Under each service door of a weatherproof generator house, the door's sponge gasket has nothing to press against. Please design that lower stop.

- Heights count from the top of the steel skid rail, depths from the outer face of the wall.
- The gasket's lower run lies 3.5 to 21.5 mm high. Its back must be held 47.7 mm deep, flush with the door stops at both sides.
- Those side stops leave 1,078 mm between them.
- The rail's top is flat from its outer edge to 81 mm deep, then bends down. The part is to be fixed there.
- The shut door presses the gasket with about 40 N per metre.
- Rain and salt air reach it.
- Six doors a set and 100 sets a year make 600.

A gasket needs a straight upright face, and the rail offers a flat top to weld to. An angle joins the two with one fold. It is laser cut from 3.04 mm S235 sheet, folded, welded to the rail and coated with the skid.

The upright is 30 mm high, so it ends 8.5 mm above the gasket. Its outer face stands 47.7 mm deep, in line with the side stops, which lets the gasket lie in one plane all round. The outside of the bend takes the lowest 6.2 mm, and just over 15 mm of the gasket's 18 mm width still bears on the flat.

The foot runs inward to 80 mm and stops before the rail's own bend. The length of 1,066 mm leaves 6 mm to the stop at each end, so the posts can be fitted after the skid is welded.

The gasket's push is only 40 × 1.066 = 43 N, so strength doesn't set the thickness.

CAD program (CadQuery, mm):

```python
"""Threshold.

x runs along the wall from the middle of the door, y inward from the wall's outer face,
z up from the underside of the skid: the rail's top, the brief's zero for heights, is at z = SKID_H.
"""

import cadquery as cq

SKIN = 2.28  # sheet of the posts and their door stops
SHEET = 3.04
BEND_RADIUS = 3.2  # inside, as air bending leaves it
SKID_H = 210
OPENING = 1128
POST_D, STOP_W = 50, 25  # depth of a post and width of its door stop

face = POST_D - SKIN
top = SKID_H + STOP_W + 5
outer = BEND_RADIUS + SHEET
length = OPENING - 2 * STOP_W - 12

angle = (
    cq.Workplane("YZ")
    .moveTo(face, top)
    .lineTo(face, SKID_H + outer)
    .tangentArcPoint((outer, -outer), relative=True)
    .lineTo(80, SKID_H)
    .lineTo(80, SKID_H + SHEET)
    .lineTo(face + outer, SKID_H + SHEET)
    .tangentArcPoint((-BEND_RADIUS, BEND_RADIUS), relative=True)
    .lineTo(face + SHEET, top)
    .close()
    .extrude(length / 2, both=True)
)

result = angle
```
